We need an end cap for the guide of a spring-loaded lock bolt. It holds the spring in and guides the bolt's stem. The datum is the bolt's axis and the guide's outer face.

- The guide is 34 mm wide at this face, with a 20 mm bore.
- The spring, 14.5 mm across, should be 35 mm long when locked; its other end is then 37 mm inside. It pushes with 35 to 64 N.
- Withdrawn, the bolt ends 2.5 mm inside the face.
- The stem is ground steel, 9.97 mm across, and slides 15 mm.
- A 14 mm wide link runs upward from the stem's end, 4 mm outside the face when locked. It pulls with up to 105 N from 31 mm above.
- Screw recesses in the guide start 18 mm above the axis.
- With the cap off, bolt and spring must come out.
- 200 a year.

Spring seat and stem bearing are one small piece here. Brass lets the ground stem run directly in it, with no bush. I mill it from flat bar, and cut the spigot and the stem's bore in one clamping, so that the stem lines up with the guide.

A 19.98 mm spigot centres the cap in the guide's bore. It is 2 mm long, which gives the spring its 35 mm and stays 0.5 mm clear of the withdrawn bolt. The plate is 3 mm thick, 1 mm short of the link. Together they give the stem 5 mm of bearing in a 10 mm bore.

The plate is 34 x 28 mm. Its top edge, 14 mm above the axis, stays below the recesses.

Two M4 screws hold it, on a diagonal, each 11 mm to the side of the axis, so that the upper one's 7 mm head clears the link by 0.5 mm.

The part in FreeCAD (millimetres):

```python
"""Guide cap. Seats the spring and guides the bolt's stem. With link and cap off, bolt and spring come out."""

import FreeCAD as App
import Part
from FreeCAD import Vector

CLEAR = {2.5: 2.9, 3: 3.4, 4: 4.5, 5: 5.5, 6: 6.6, 8: 9, 10: 11}
SLIP = 0.02
EDGE = 0.5  # chamfer of the spigot's rim
BOLT_D = 20
BOLT_STEM = 10
GUIDE_W = 34
GUIDE_CAP_H, GUIDE_CAP_T, GUIDE_CAP_SPIGOT, GUIDE_CAP_CORNER = 28, 3, 2, 3
GUIDE_CAP_SCREWS = [(11, 10), (-11, -10)]


def flat_panel(w, h, corner, t, screws, d):
    panel = Part.makeBox(w, h, t, Vector(-w / 2, -h / 2, 0))
    uprights = [e for e in panel.Edges if e.BoundBox.ZLength > t / 2]
    panel = panel.makeFillet(corner, uprights)
    holes = [Part.makeCylinder(d / 2, t + 2, Vector(x, y, -1)) for x, y in screws]
    return panel.cut(holes)


cap = flat_panel(GUIDE_W, GUIDE_CAP_H, GUIDE_CAP_CORNER, GUIDE_CAP_T, GUIDE_CAP_SCREWS, CLEAR[4])

spigot = Part.makeCylinder((BOLT_D - SLIP) / 2, GUIDE_CAP_SPIGOT, Vector(0, 0, -GUIDE_CAP_SPIGOT))
rim = [e for e in spigot.Edges if e.BoundBox.ZMax < -GUIDE_CAP_SPIGOT / 2]
spigot = spigot.makeChamfer(EDGE, rim)

stem_hole = Part.makeCylinder(BOLT_STEM / 2, GUIDE_CAP_SPIGOT + GUIDE_CAP_T + 2, Vector(0, 0, -GUIDE_CAP_SPIGOT - 1))
cap = cap.fuse(spigot).cut(stem_hole).removeSplitter()

result = cap
Part.show(result)
```
